A robot's wrist is driven from one side. On the other it turns on this hollow stub, through which two 3 mm cables and a 4 mm air tube pass, with their plugs during fitting. The stub stands in the wrist's lid, which is 9 thick and bored 22.00. It carries a ball bearing of 25 x 37 x 7, whose inner ring has a shoulder 29 across. The bearing's near face must lie 1 mm off the lid, the gap to the fixed fork. A plastic liner will be snapped into the bore and needs something to catch at both ends. The radial load is about 125 N, indoors. One per arm makes 50 a year.

The cables set the size, not the strength. With an 18 mm bore, 125 N acting 4.5 from the lid bends the spigot by only about 1 MPa, so aluminium with a 2 mm wall is enough.

The stub is 17 long: a 9 mm spigot in the lid, a 1 mm collar and a 7 mm bearing seat. The spigot is 22.06 across, 0.06 tight in the lid, and the seat is 25.01 for a light press. The collar is 28 across. It stops the spigot at full depth, sets the 1 mm gap, and touches the inner ring only.

Each end of the bore has a step 19 across and 1.3 deep for the liner's beads. Everything is round about one axis, so it is turned and left bare, with 0.5 chamfers to start both presses.

The part in CadQuery (millimetres):

```python
"""Wrist pivot."""

import cadquery as cq

GAP = 1
LEAD_IN = 0.5
WRIST_LID_T = 9
# the hollow stub and its thin-section ball bearing
WRIST_PIVOT = dict(bore=18, spigot=22, tight=0.06, seat=25, collar=28, outside=37, width=7, lid=WRIST_LID_T)  # 6805
BEAD_SEAT = (0.5, 1.3)


def pivot_section(p):
    """The spigot is pressed into a lid; the bearing sits beyond the collar; the bush's beads lie in the steps of the bore."""
    bore, spigot, seat = p["bore"] / 2, (p["spigot"] + p["tight"]) / 2, (p["seat"] + 0.01) / 2
    collar, lid, end = p["collar"] / 2, p["lid"], GAP + p["width"]
    mouth, low, high = bore + BEAD_SEAT[0], BEAD_SEAT[1] - lid, end - BEAD_SEAT[1]
    return [
        (mouth, -lid), (spigot - LEAD_IN, -lid), (spigot, LEAD_IN - lid), (spigot, 0),
        (collar, 0), (collar, GAP),
        (seat, GAP), (seat, end - LEAD_IN), (seat - LEAD_IN, end),
        (mouth, end), (mouth, high), (bore + 0.3, high), (bore, high - 0.3), (bore, low), (mouth, low),
    ]


pivot = cq.Workplane("XZ").polyline(pivot_section(WRIST_PIVOT)).close().revolve(360, (0, 0, 0), (0, 1, 0))

result = pivot
```
